This closes the swinging gear arm of a robot's left drive wheel and carries the outer ends of its shafts. Datum: wheel axle and the arm's rim plane; (rearward, up), depths outward.

- The arm's rim, 1.6 thick, wraps circles of radius 16.5 at (0, 0), 13.2 at (−46.8, 22.2) and 6 at (−52, 1). A block rises to 19.5 between −10 and 11.
- 2.2 mm screws at (−12.2, −13.5), (13.5, 12.2) and (−59.5, 10), in recesses 5.9 wide and 1.5 deep.
- Fixed 2 mm gear pins at (−41, 14), (−30.6, 8) and (−17.2, 3.7) end at −0.4, 0.2 and 0.8. Their gears end at −7.3, −4.5 and −0.5.
- The axle's 3.96 mm tip runs from −0.7 to 1.2, at 74 rpm and up to 30 N; the axle can slide 0.2 inward.
- A 4 mm pivot pin passes at (−52, 1); its head begins at 2.0.
- Greased inside, dusty outside. Nothing beyond 3.0. 50,000 a year.

Shaft ends need a stiff seat, so the cover is moulded in glass-filled nylon, as a plate 1.8 mm thick on the arm's outline.

Three bosses reach down to 0.1 mm from the gears and steady the pins. Three fixed pins in three round holes would fight over any shrinkage. Only the middle seat is round, 2.04 mm. The outer two are slots, 0.3 mm longer than wide, that point at it. The pins therefore locate the cover, and its 5.3 mm screw spigots have play in their recesses.

The axle's tip runs directly in a 4.1 mm bore. After the lead-ins 1.1 mm bears, and still 0.9 mm when the axle has slid 0.2 mm inward, so 30 N gives at most 30 / (3.96 × 0.9) = 8.4 MPa, which is acceptable at 74 rpm. The plate is 0.5 mm thicker outside there, which leaves 0.9 mm over the end of the bore.

A lip 1.2 mm deep laps into part of the rim and keeps the grease in.

The model, in FreeCAD:

```python
"""Left arm cover. x runs rearward and y up, with the wheel's axle at (6, 35); z runs outward from the arm's inner face, with the rim's plane at 15.2."""

import math
import FreeCAD as App
import Part
from FreeCAD import Vector

DRAFT, LEAD_IN = 0.6, 0.3
CLEAR_S = 2.5
BODY_R, HEIGHT = 163, 84
STEM_D = 4
TYRE_R = 35
AXLE = (6, TYRE_R)
PIVOT = (-46, 36)
ARM_W = 17
ARM_WALL = 1.8
ARM_R, ARM_NOSE_R, ARM_MOTOR_R = 16.5, 6, 13.2
ARM_STOP_Z = 54.5
PIVOT_PLAY = 0.12
DIMPLE_AT, DIMPLE_D = (10.8, -36), 4  # in the arm's cover: distance and angle from the axle
LAYER = 2.8
PIN_SEAT = 2.04
SEAT_TRAVEL = 0.3  # of the outer two pins of a wheel's arm, whose seats are slots that point at the middle one
GEAR_FLOAT = 0.1
MOTOR_MESH, FIRST_MESH = (0.5, 10, 30), (0.5, 12, 36)
WHEEL_MESHES, WHEEL_TRAIN_ANGLES = ((0.8, 11, 33), (0.6, 11, 36), FIRST_MESH, MOTOR_MESH), (168, 162, 150, 125)


def tan(degrees):
    return math.tan(math.radians(degrees))


def step(start, length, angle):
    return start[0] + length * math.cos(math.radians(angle)), start[1] + length * math.sin(math.radians(angle))


def train(output, meshes, angles):
    """Place of every shaft of a gear train, from the output to the motor."""
    shafts = [output]
    for (module, pinion, wheel), angle in zip(meshes, angles):
        shafts.append(step(shafts[-1], module * (pinion + wheel) / 2, angle))
    return shafts


WHEEL_TRAIN = train(AXLE, WHEEL_MESHES, WHEEL_TRAIN_ANGLES)
WHEEL_MOTOR = WHEEL_TRAIN[-1]
ARM_SCREWS = [step(AXLE, 18.2, 228), step(AXLE, 18.2, 42), (-53.5, 45)]


def rect(x0, x1, y0, y1, z0, z1, corner=0):
    box = Part.makeBox(x1 - x0, y1 - y0, abs(z1 - z0), Vector(x0, y0, min(z0, z1)))
    if corner:
        box = box.makeFillet(corner, [e for e in box.Edges if e.BoundBox.ZLength > 0.1])
    return box


def disc(diameter, at, z0, z1, draft=0):
    """A round pad that has its diameter at z0 and narrows by the draft on its way to z1."""
    radius, height = diameter / 2, abs(z1 - z0)
    if draft:
        return Part.makeCone(radius, radius - height * tan(draft), height, Vector(*at, z0), Vector(0, 0, z1 - z0))
    return Part.makeCylinder(radius, height, Vector(*at, min(z0, z1)))


def discs(points, diameter, z0, z1):
    return [disc(diameter, at, z0, z1) for at in points]


def hull(circles, z0, z1):
    """The prism round circles (centre, radius), which are listed anticlockwise."""
    ways = [math.degrees(math.atan2(b[1] - a[1], b[0] - a[0]) - math.acos((ra - rb) / math.dist(a, b))) for (a, ra), (b, rb) in zip(circles, circles[1:] + circles[:1])]
    edges = []
    for k, (at, radius) in enumerate(circles):
        start, sweep = ways[k - 1], (ways[k] - ways[k - 1]) % 360
        first, middle, last = [Vector(*step(at, radius, way), z0) for way in (start, start + sweep / 2, ways[k])]
        edges.append(Part.Arc(first, middle, last).toShape())
        edges.append(Part.LineSegment(last, Vector(*step(*circles[(k + 1) % len(circles)], ways[k]), z0)).toShape())
    return Part.Face(Part.Wire(edges)).extrude(Vector(0, 0, z1 - z0))


def bore_profile(diameter, z0, z1):
    """Half the section of a hole of that diameter, with a lead-in at its mouth z0."""
    radius, way = diameter / 2, math.copysign(1, z1 - z0)
    points = (0, z0), (radius + LEAD_IN, z0), (radius, z0 + way * LEAD_IN), (radius, z1), (0, z1), (0, z0)
    return Part.Face(Part.makePolygon([Vector(r, 0, z) for r, z in points]))


def bore(at, diameter, z0, z1):
    """Cored hole of that diameter, with a lead-in at its mouth z0."""
    return bore_profile(diameter, z0, z1).revolve(Vector(0, 0, 0), Vector(0, 0, 1), 360).translated(Vector(*at, 0))


def slot(at, aim, width, travel, z0, z1):
    """Cored slot that points at aim and is longer than wide by the travel, with a lead-in at its mouth z0."""
    origin, up = Vector(0, 0, 0), Vector(0, 0, 1)
    profile = bore_profile(width, z0, z1)
    end = profile.revolve(origin, up, 180).translated(Vector(0, travel / 2, 0))
    flank = profile.translated(Vector(0, -travel / 2, 0)).extrude(Vector(0, travel, 0))
    solid = end.multiFuse([flank, end.rotated(origin, up, 180), flank.rotated(origin, up, 180)]).removeSplitter()
    angle = math.degrees(math.atan2(aim[1] - at[1], aim[0] - at[0]))
    return solid.rotated(origin, up, angle - 90).translated(Vector(*at, 0))


CLUSTER_L, LAST_CLUSTER_L, OUTPUT_W = 2 * LAYER, 6.8, 3.8
ARM_LAYERS = [ARM_WALL + 0.5 + k * LAYER for k in range(4)]
ARM_RIM = ARM_W - ARM_WALL
ARM_PIN_Z, ARM_PIN_L = (0.8, 1.4, 2), 14  # from the motor on; each lies between two blind holes
AXLE_TIP_D = 3.96
AXLE_TIP_Z = ARM_W - 0.6


def arm_outline(inset, z0, z1):
    outline = hull([(AXLE, ARM_R - inset), (WHEEL_MOTOR, ARM_MOTOR_R - inset), (PIVOT, ARM_NOSE_R - inset)], z0, z1)
    stop = rect(AXLE[0] - 10, AXLE[0] + 11 - inset, AXLE[1], ARM_STOP_Z - inset, z0, z1, max(2.5 - inset, 0.5))
    return outline.fuse(stop).removeSplitter()


clusters = WHEEL_TRAIN[3:0:-1]
cover = arm_outline(0, ARM_RIM, ARM_W).multiFuse(discs(ARM_SCREWS, 7.6, ARM_RIM, ARM_W)).removeSplitter()

# the lip laps into the arm and keeps the grease in
lip_z = ARM_RIM, ARM_RIM - 1.2
lip = arm_outline(1.75, *lip_z).cut(arm_outline(2.75, *lip_z))
reach = rect(PIVOT[0] + 8, AXLE[0] - 17, 0, HEIGHT, *lip_z).fuse(rect(-BODY_R, PIVOT[0] + 8, WHEEL_MOTOR[1] - 5, HEIGHT, *lip_z)).removeSplitter()
pads = [lip.common(reach)]

axle_mouth = ARM_LAYERS[3] + OUTPUT_W + 0.2
pads.append(disc(12, AXLE, ARM_W, ARM_W + 0.5, 10))
pads.append(disc(8, AXLE, ARM_RIM, axle_mouth))
pockets = [bore(AXLE, AXLE_TIP_D + 0.14, axle_mouth, AXLE_TIP_Z + 0.2)]
pads += discs(ARM_SCREWS, 5.3, ARM_RIM, ARM_RIM - 1.5)
for at, layer, foot, length in zip(clusters, ARM_LAYERS, ARM_PIN_Z, (CLUSTER_L, CLUSTER_L, LAST_CLUSTER_L)):
    depth = layer + length + GEAR_FLOAT, foot + ARM_PIN_L + 0.1
    pads.append(disc(4.6, at, ARM_RIM, depth[0], DRAFT))
    if at == clusters[1]:
        pockets.append(bore(at, PIN_SEAT, *depth))
    else:
        pockets.append(slot(at, clusters[1], PIN_SEAT, SEAT_TRAVEL, *depth))
cover = cover.multiFuse(pads).removeSplitter()

pockets += discs(ARM_SCREWS, 4.5, ARM_W, ARM_W - 1)
pockets += discs(ARM_SCREWS, CLEAR_S, ARM_W, ARM_RIM - 1.5)
pockets.append(bore(PIVOT, STEM_D + PIVOT_PLAY, ARM_W, ARM_RIM))
dimple = step(AXLE, *DIMPLE_AT)
pockets.append(disc(DIMPLE_D, dimple, ARM_W, ARM_W - 0.4).cut(disc(1.2, dimple, ARM_W, ARM_W - 0.4)))
for pocket in pockets:
    cover = cover.cut(pocket)

result = cover.removeSplitter()
Part.show(result)
```
